We need a foot for the air-data boom on an airship's nose, two a year.

The boom is a tube of 20 mm outside diameter and 1.5 m long, weighing 0.24 kg. It stands square to the nose and carries a 0.3 kg probe whose centre lies about 0.2 m beyond its end. The foot sits in the middle of a flat fabric cap, 800 mm across and 0.4 mm thick. Three cords run from the cap, 330 mm from the centre, to the boom's top. During fitting they are slack, and the foot must then hold the boom level by itself. The cap can't take a point load or a sharp edge. The boom's cable runs outside the tube. Expect -60 °C.

The worst case is the boom held level with slack cords: 0.3 kg at 1.7 m and 0.24 kg at 0.75 m make 6.8 N·m. The cap can only take that over an area, so the foot is a disc of 160 mm, 4 mm thick and bonded on. The bond's edge sees about 0.02 MPa.

A 30 mm barrel rises to 60 mm and takes the boom 56 mm deep, nearly three tube diameters. Its bore is 20.2 mm, which leaves a thin glue line round the drawn tube. The bore narrows to 16 mm through the disc, and that step stops the tube.

Every face is round, and two a year don't pay for a casting, so it is turned from both ends in 6061-T6. Outer corners have 0.5 mm chamfers to spare the fabric.

The part in OpenSCAD (millimetres):

```openscad
// Boom base.

$fn = 240;

BOOM_D = 20;
BOOM_BASE_D = 160;
BOOM_SOCKET = 60;
THIN_TUBE_PLAY = 0.2;
LEAD_IN = 0.5;

BASE_T = 4;
TUBE_R = (BOOM_D + 10) / 2;
SOCKET_R = (BOOM_D + THIN_TUBE_PLAY) / 2;
BORE_R = (BOOM_D - 4) / 2;

// Half section of the turned piece. Outer corners are chamfered.
module half_section() {
    polygon([
        // outside
        [BOOM_BASE_D / 2 - LEAD_IN, 0],
        [BOOM_BASE_D / 2, LEAD_IN],
        [BOOM_BASE_D / 2, BASE_T - LEAD_IN],
        [BOOM_BASE_D / 2 - LEAD_IN, BASE_T],
        [TUBE_R, BASE_T],
        [TUBE_R, BOOM_SOCKET - LEAD_IN],
        [TUBE_R - LEAD_IN, BOOM_SOCKET],
        // bore
        [SOCKET_R + LEAD_IN, BOOM_SOCKET],
        [SOCKET_R, BOOM_SOCKET - LEAD_IN],
        [SOCKET_R, BASE_T],
        [BORE_R + LEAD_IN, BASE_T],
        [BORE_R, BASE_T - LEAD_IN],
        [BORE_R, LEAD_IN],
        [BORE_R + LEAD_IN, 0]
    ]);
}

module base() {
    rotate_extrude() half_section();
}

base();
```
